Sixty times a year we need the left side of body and fin for a 7.7 kg drone, 62 mm deep at its widest, closing on its mirror twin at the centre plane. In mm aft of the spinner (y) and above the thrust line (z), it holds a firewall at y 45 and frames at y 107, 320, 523, 579 and 866, ends at a rudder hinge rising from (1,076, 88) at 41° sweep, and is crossed by an 18 mm wing tube (438, 52), 4 mm pins (385, 49) and (512, 46.5), a 20 × 8 plug (473, 49), tail rods of 8, 3 and 3 mm at y 1,070, 1,036 and 1,122, z 8, M4 posts (203, 29) and (692, 39), and a 22 × 11 socket (283, −37). Battery (y 118–317, above), camera (338–508) and parachute (588–858, both below) need openings, as does the elevator servo (874–910, z −6 to 38), past which an upside-down landing sends 250 N from the fin. A second 3 mm elevator shaft, 14 mm behind the one at y 1,122, swings about it by 20° each way, and the pin of the elevator's lever, at (1,122, 25), must be reached from the left. Below, cooling air enters at y 62–94 and leaves at 897–950, and a slot at 302–318 passes the parachute's bridle and drains the body. The roof has a 4 mm hole at y 451, 8 mm from the centre plane.

The piece is large, thin and curved, and sixty a year would never repay an injection mould. I form it from polycarbonate sheet, which is tough enough for knocks, and leave a 1.0 mm wall.

With the split on the centre plane, the 62 mm deep side draws straight off its mould. The form runs past the rim and is trimmed back, to leave 0.09 mm for half the glue line.

Body and fin are one shell, so the 250 N from the fin runs into the flank without a joint. The large openings have 7 mm corners. The servo's opening lies in that load's path, so its corners are 12 mm in front and 20 mm behind.

A router cuts all openings and holes after forming. The wing tube gets an 18.4 mm hole and the 8 mm tail rod 8.6 mm: they only pass through, and the structure inside locates them. The wall is thin, so each point load needs a frame or a pad behind it.

The slot for the swinging elevator shaft ends at z 15.3, so the opening over the elevator's lever starts at z 18, which leaves a bridge 2.7 mm wide. From z 16 the bridge would be only 0.7 mm wide; it would break under the router or in use, beside a moving shaft. The lever's pin, at z 25, stays within reach. I ask the designer of the opening's cover to raise its lower edge by 2 mm, to z 18.4, for a gap of 0.4 mm.

The model, in build123d:

```python
"""Left fuselage half."""

import functools
import math
from build123d import *

SEAM = 0.09                         # half the glue line between two shells
SKIRT = 6                           # a shell's form runs on past its rim by this much
HULL_WALL = 1.0
HULL = [(43, 19, 19, -19, 0, 0.8, 0), (70, 33, 30, -33, -1, 0.8, 0.3), (118, 47, 46, -51, -4, 0.8, 0.8), (200, 58, 59, -68, -8, 0.78, 1),
        (317, 62, 67, -77, -12, 0.78, 1), (450, 62, 69, -80, -12, 0.79, 1), (600, 58, 66, -80, -12, 0.81, 1), (750, 50, 59, -72, -8, 0.84, 1),
        (900, 41, 50, -55, -2, 0.87, 1), (1020, 30, 43, -36, 5, 0.9, 0.9), (1100, 23, 37, -17, 10, 0.9, 0.8), (1172, 14, 31, 3, 17, 0.9, 0.6)]
DORSAL = [(560, 61, 10), (640, 68, 14), (710, 77, 17), (785, 90, 17), (861, 109, 15), (919, 131, 12), (985, 162, 8)]    # y, top, half width
DORSAL_FOOT = 36
FIN_ROOT, FIN_TIP = (20, 746, 419, 23), (282, 1160, 146, 12)      # z, leading edge, chord, thickness
FIN_EDGE, FIN_CAP_Z = 1.1, 270
OPENING_R = 7
BATTERY_OPENING = [(118, 37), (317, 53), (317, 85), (118, 85)]
CAMERA_OPENING = [(338, -50), (338, -100), (508, -100), (508, -50)]
CHUTE_OPENING = [(592, -42), (588, -100), (858, -100), (858, -26)]
AIR_INLET = [(62, -25), (62, -60), (94, -60), (94, -39)]
AIR_OUTLET = [(897, -44), (897, -75), (950, -75), (950, -36)]
BRIDLE_SLOT = [(302, -73), (302, -95), (318, -95), (318, -73)]                      # also the drain
ACCESS = {"servo": ((874, 910), (-6, 38)), "lever": ((1103, 1147), (18, 30))}       # y and z of two covers in the left flank
ACCESS_R = {"servo": (12, 20), "lever": (4, 4)}                                     # front and rear corners: the servo's flank carries the tail
ARMING_AT = (283, -37)
XT90 = (22, 11, 22)
ROOF_HOLE, ROOF_HOLE_D = (8, 451), 4
POSTS = [(203, 29), (692, 39)]      # y, z of the strap posts
JOINER_Y = 438
JOINER_Z = 52
SLEEVE_D = 18
WING_PINS = [(385, 49), (512, 46.5)]                              # y, z
PLUG_AT = (473, 49)
PLUG = (20, 8)
HINGE_GAP = 1.9
RUDDER_FOOT, RUDDER_SWEEP, RUDDER_ARM_AT, RUDDER_HINGE_X = (1076, 88), 41, 110, 2.5
RUDDER_LOW_Z = 80
BAY_X, BAY_Y = (-31, 7), (-74, -18)
STAB_Z = 8
ELEVATOR_Y = 1122
ELEVATOR_THROW = 20
TAIL_ROD_Y = 1070
TAIL_ROD_D = 8
TAIL_PIN_Y = 1036
TAIL_PIN_D = 3
SHAFT_D = 3
CRANK = 14


def at(origin, z=(0, 0, 1), x=None):
    """A place whose z points the given way."""
    return Location(Plane(origin, x_dir=x or ((0, 1, 0) if abs(Vector(z).normalized().X) > 0.5 else (1, 0, 0)), z_dir=z))


def point(place, x=0, y=0, z=0):
    return (place * Pos(x, y, z)).position


def tapered(root, tip, s):
    """The row at s on straight lines through two rows."""
    return [a + (b - a) * (s - root[0]) / (tip[0] - root[0]) for a, b in zip(root[1:], tip[1:])]


def smooth(rows, s):
    """The row at s, on curves that pass through the rows and never overshoot them."""
    def rate(i):
        return [(b - a) / (rows[i + 1][0] - rows[i][0]) for a, b in zip(rows[i], rows[i + 1])]

    def slope(i):
        if i in (0, len(rows) - 1):
            return rate(max(i - 1, 0))
        return [2 * p * q / (p + q) if p * q > 0 else 0 for p, q in zip(rate(i - 1), rate(i))]
    k = max(0, min(sum(r[0] <= s for r in rows) - 1, len(rows) - 2))
    h = rows[k + 1][0] - rows[k][0]
    t = (s - rows[k][0]) / h
    return [(1 + 2 * t) * (1 - t) ** 2 * a + t * (1 - t) ** 2 * h * p + t * t * (3 - 2 * t) * b + t * t * (t - 1) * h * q
            for a, b, p, q in zip(rows[k], rows[k + 1], slope(k), slope(k + 1))]


def sin(degrees):
    return math.sin(math.radians(degrees))


def cos(degrees):
    return math.cos(math.radians(degrees))


X = Vector(1, 0, 0)
Z = Vector(0, 0, 1)
CUT, KEEP = Mode.SUBTRACT, Mode.INTERSECT
RUDDER_LINE = Vector(0, sin(RUDDER_SWEEP), cos(RUDDER_SWEEP))
RUDDER = at(Vector(RUDDER_HINGE_X, *RUDDER_FOOT) + RUDDER_LINE * RUDDER_ARM_AT, X, -RUDDER_LINE)


def block(x, y, z, place=Location()):
    """A box between pairs of limits."""
    return place * Solid.make_box(max(x) - min(x), max(y) - min(y), max(z) - min(z), Plane((min(x), min(y), min(z))))


def rod(d, start, way, length, place=Location()):
    return place * Solid.make_cylinder(d / 2, length, Plane(start, z_dir=way))


def curve(poles):
    return Edge.make_bspline([Vector(p) for p in poles], [0] * 3 + list(range(len(poles) - 2)) + [len(poles) - 3] * 3, 3)


def through(points):
    return Edge.make_spline([Vector(p) for p in points], parameters=list(range(len(points))))


def closed(edge, *corners):
    return Wire([edge, *Wire.make_polygon([edge @ 1, *corners, edge @ 0], close=False).edges()])


def hull_poles(y, inset):
    """Control points (x, z) of the left half of the fuselage's section: flat back, shoulder, flank and round belly."""
    _, w, top, belly, mid, s, k = smooth(HULL, y)
    a, b = smooth(HULL, y - 1), smooth(HULL, y + 1)
    w, top, belly = (v - way * inset * math.hypot(1, (b[i] - a[i]) / 2) for v, way, i in ((w, 1, 1), (top, 1, 2), (belly, -1, 3)))
    square = [(0.15, 0.992), (0.45, 0.975), (s - 0.13, 0.955), (s, 0.93), (s + 0.035, 0.8), (0.97, 0.35), (1.03, -0.15), (0.86, -0.65), (0.42, -0.98),
              (0.12, -0.994)]
    ring = [(r * sin(t), r * cos(t)) for r, t in ((1, 8), (1.01, 22), (1.01, 36), (1.01, 50), (1.01, 62), (1.02, 80), (1.04, 105), (1.04, 135),
                                                  (1.03, 160), (1, 173))]
    unit = [(p[0] + k * (q[0] - p[0]), p[1] + k * (q[1] - p[1])) for p, q in zip(ring, square)]
    skirt = SKIRT + inset
    return [(-skirt, top + 0.05 * skirt), *((u * w, mid + v * (top - mid if v > 0 else mid - belly)) for u, v in unit),
            (-skirt, belly - 0.05 * skirt)]


@functools.cache
def hull(inset=0.0):
    """The left half of the fuselage, running on past the centre plane; an inset one is open at the nose."""
    first, last = HULL[0][0] - 3 * (inset > 0), HULL[-1][0] - inset
    stations = [first + (last - first) * (i / 27) ** 1.35 for i in range(28)]
    return Solid.make_loft([closed(curve([(x, y, z) for x, z in hull_poles(y, inset)])) for y in stations])


def foil(chord, thick, camber, edge, way, inset=0.0, reach=1.0, blunt=0.0):
    """Points of a four-digit aerofoil from its nose aft: way 1 above, -1 below."""
    def surface(u):
        x = u * u
        half = 5 * thick * (0.2969 * u - 0.126 * x - 0.3516 * x ** 2 + 0.2843 * x ** 3 - 0.1036 * x ** 4)
        arch = camber * (5 * x - 6.25 * x * x if x < 0.4 else (0.2 + 0.8 * x - x * x) / 0.36)
        return Vector(x * chord, arch * chord + way * (half * chord + edge * x))
    first = math.sqrt(blunt / chord)
    steps = [first + (math.sqrt(reach) - first) * i / 12 for i in range(1, 13)]
    points = [surface(u) + (surface(u + 1e-4) - surface(u - 1e-4)).normalized().cross(Z * way) * inset for u in steps]
    return [(inset + 0.7 * blunt, 0), *((p.X, p.Y) for p in points)]


def half_foil_wire(place, chord, thick, camber, edge, way, inset, blunt=0.0):
    """One side of an aerofoil with a drafted skirt past the chord plane."""
    points = foil(chord, thick, camber, edge, way, inset, 1 - 0.7 * inset / chord, blunt)
    depth = -way * (SKIRT - 1 + 4 * inset)
    return place * closed(through([(0, a, b) for a, b in points]), (0, points[-1][0] + 0.5, depth), (0, points[0][0] - 0.5, depth))


def fin_station(z):
    le, chord, thick = tapered(FIN_ROOT, FIN_TIP, z)
    return at((0, le, z), X, -Z), chord, thick / chord, 0, FIN_EDGE


@functools.cache
def body(inset=0.0):
    """The left half of fuselage, fin and dorsal fillet."""
    blade = [half_foil_wire(*fin_station(z + 2 * inset), 1, 1.15 * inset if z == FIN_ROOT[0] else inset, inset) for z in (FIN_ROOT[0], FIN_TIP[0])]
    ridge = []
    for i in range(9):
        y, top, w = smooth(DORSAL, DORSAL[0][0] + 3 * inset + i * (DORSAL[-1][0] - DORSAL[0][0] - 6 * inset) / 8)
        top, foot, depth = top - 1.1 * inset, DORSAL_FOOT - 2 * inset, SKIRT - 2 + 6 * inset
        flank = [(0.25 * w - 0.7 * inset, 0), (0.45 * w - inset, 0.22), (0.8 * w - inset, 0.65), (1.2 * w - inset, 1)]
        ridge.append(closed(curve([(-depth, y, top + 0.4), (0, y, top + 0.1), *((x, y, top - f * (top - foot)) for x, f in flank)]),
                            (-depth, y, foot)))
    return hull(inset).fuse(Solid.make_loft(blade, True)).fuse(Solid.make_loft(ridge))


def opening(corners, grow=0.0):
    """An opening in the fuselage seen from the side, lying flat: X aft, Y up."""
    with BuildSketch() as outline:
        Polygon(*corners, align=None)
        fillet(outline.vertices(), OPENING_R)
        if grow:
            offset(amount=grow)
    return outline.sketch


def across(sketch, start=0, end=80):
    """A side view drawn out along x."""
    return [Solid.extrude(Plane.YZ.offset(start) * face, X * (end - start)) for face in sketch.faces()]


def fuselage_openings():
    return [opening(corners) for corners in (BATTERY_OPENING, CAMERA_OPENING, CHUTE_OPENING, AIR_INLET, AIR_OUTLET, BRIDLE_SLOT)]


def access_opening(name, grow=0.0):
    (front, rear), (low, high) = ACCESS[name]
    with BuildSketch() as outline:
        Polygon((front, low), (rear, low), (rear, high), (front, high), align=None)
        fillet(outline.vertices().group_by(Axis.X)[0], ACCESS_R[name][0])
        fillet(outline.vertices().group_by(Axis.X)[-1], ACCESS_R[name][1])
        if grow:
            offset(amount=grow)
    return outline.sketch


def rudder_edge(z, behind):
    """y of a line that runs beside the rudder's hinge."""
    return RUDDER_FOOT[0] + (z - RUDDER_FOOT[1]) * sin(RUDDER_SWEEP) / cos(RUDDER_SWEEP) + behind / cos(RUDDER_SWEEP)


def fuselage_holes(side):
    """What the small cutter takes out of a half shell, lying flat: X aft, Y up."""
    with BuildSketch() as holes:
        top = FIN_TIP[0]
        Polygon((rudder_edge(RUDDER_LOW_Z, -HINGE_GAP), RUDDER_LOW_Z), (1205, RUDDER_LOW_Z), (rudder_edge(top, 18), top),
                (rudder_edge(top, -HINGE_GAP), top), align=None)
        fillet(holes.vertices(), 1.6)
        rounds = [((JOINER_Y, JOINER_Z), SLEEVE_D + 0.4), ((TAIL_ROD_Y, STAB_Z), TAIL_ROD_D + 0.6), ((TAIL_PIN_Y, STAB_Z), TAIL_PIN_D + 1),
                  ((ELEVATOR_Y, STAB_Z), SHAFT_D + 2), *((spot, 4.8) for spot in WING_PINS), *((spot, 5.5) for spot in POSTS)]
        for spot, d in rounds:
            with Locations(spot):
                Circle(d / 2)
        with Locations(PLUG_AT):
            RectangleRounded(PLUG[0] + 2, PLUG[1] + 2, 2)
        with Locations((ELEVATOR_Y + CRANK * (1 + cos(ELEVATOR_THROW)) / 2, STAB_Z)):
            SlotCenterToCenter(2 * CRANK * sin(ELEVATOR_THROW), SHAFT_D + 2, rotation=90)
        if side > 0:
            add([access_opening(name) for name in ACCESS])
            with Locations(ARMING_AT):
                RectangleRounded(XT90[0] + 1, XT90[1] + 1, 1.6)
        else:
            middle = point(RUDDER, -sum(BAY_X) / 2, sum(BAY_Y) / 2)
            with Locations((middle.Y, middle.Z)):
                RectangleRounded(BAY_Y[1] - BAY_Y[0], BAY_X[1] - BAY_X[0], 2, rotation=-RUDDER_SWEEP)
    return holes.sketch


@functools.cache
def fuselage_shell():
    with BuildPart() as shell:
        add(body())
        add(body(HULL_WALL), mode=CUT)
        add(block((SEAM, 100), (0, 1400), (-100, FIN_CAP_Z)), mode=KEEP)
        add(block((-250, 250), (0, 200), (-30, 30), RUDDER) & block((0, 30), (1000, 1400), (RUDDER_LOW_Z + 2, 300)), mode=CUT)
        for outline in fuselage_openings():
            add(across(outline), mode=CUT)
    return shell.part


side = 1

with BuildPart() as half:
    add(fuselage_shell())
    add(across(fuselage_holes(side)), mode=CUT)
    if side > 0:
        add(rod(ROOF_HOLE_D, (*ROOF_HOLE, JOINER_Z), Z, 30), mode=CUT)
    else:
        mirror(about=Plane.YZ, mode=Mode.REPLACE)

result = half.part
```
